Each drive wheel of a robotic mower needs a face that hides its screws and holds a loose decorative ring in place. 100,000 a year.

Datum: the rim's seat plane on the wheel's axis, heights outward.
- The rim offers six barbs, each 9 mm wide and Ø155.8 mm over their tips. Their undersides are at 0.8 mm and their tops at 3 mm. Behind each barb the rim is open right through to the wheel's back, 10 mm wide and from Ø155 to Ø162 mm.
- Screw heads on a 67.5 mm radius reach 5.2 mm.
- The hub's own cover reaches 6 mm, within Ø119 mm.
- The ring has an inner lip from Ø170 to Ø178 mm with its top at 8.4 mm. This part has to keep it down.
- The mower's width of 519 mm allows at most 19.5 mm outward.
- Service staff take it off to reach the wheel screws, and refit it.
- Sun, mud, hosing, and knocks from branches and parcels.

Staff must remove it and put it back, so it snaps on and has no screws of its own. A skirt about 2 mm thick reaches over the six barbs. A small lip inside it, Ø154.8, catches 0.5 mm under each barb. The heights of cover, ring and rim vary by about 0.1 mm each, so a close fit alone wouldn't keep the cover from rattling. The lip is shallow enough to strip off the mould's core, which saves slides in the tool. The steel round the skirt must draw back first, so that the skirt can spread.

The lip's upper face slopes at 45°, from Ø154.8 at 0.4 mm to Ø156.1 at 1.05 mm. A square face, like the barbs' undersides, would shear on the core, and staff couldn't take the cover off without damage. At nominal heights the slope meets the barbs 0.1 mm early, so the skirt stays slightly spread and draws the cover down on the ring. The three heights can add up to 0.3 mm, though, which would leave 0.2 mm of play and a rattle. So the first mouldings must be measured, and the slope raised by what is missing, up to 0.2 mm, by cutting the core. Staff then push the cover off from the wheel's back, barb by barb, with a 3 mm rod through the rim's openings.

The outer edge, Ø177, lies on the ring's inner lip and holds it down without glue.

Inside, the cover passes 3.2 mm over the screw heads and 0.4 mm over the hub's cover. The middle is a raised cap of Ø90, with a groove round it. The highest point is 13.6 mm from the seat. Walls stay near 2.2 mm and the gate is at the centre, so the round part fills evenly. ASA keeps its surface in the sun.

CAD program (CadQuery, mm):

```python
"""Wheel cover. Snaps over the rim's six barbs, and holds the white ring.

z points outward from the mower's middle; the rim's seat plane lies at z = 240.
"""

import cadquery as cq

TYRE_Z = (189, 247)
RING_R = (89, 103)
CAP_R = 45
HUB_JOINT = 236


z, seat = TYRE_Z[1] + 3.6, HUB_JOINT + 4
profile = [
    (0, z + 3), (CAP_R - 2, z + 2.4), (CAP_R, z - 2), (CAP_R + 3, z - 2), (58, z),
    (RING_R[0] - 0.4, z), (RING_R[0] - 0.3, z - 2.2), (80.2, z - 2.2), (79.8, seat - 2.5),
    (78.2, seat - 2.5), (77.4, seat - 1), (77.4, seat + 0.4), (78.05, seat + 1.05),  # the lip's upper face slopes at 45 degrees, to slip off core and barbs
    (77.95, z - 2.2), (58.2, z - 2.2), (CAP_R + 3.2, z - 4.2), (CAP_R - 1.6, z - 4.2),
    (CAP_R - 3.6, z + 0.2), (0, z + 0.8),
]

cover = cq.Workplane("XZ").polyline(profile).close().revolve(360, (0, 0), (0, 1))
cover = cover.edges("%CIRCLE").filter(lambda e: abs(e.radius() - (CAP_R - 2)) < 0.01).fillet(2)
cover = cover.edges("%CIRCLE").filter(lambda e: abs(e.radius() - 58) < 0.01).fillet(8)

result = cover
```
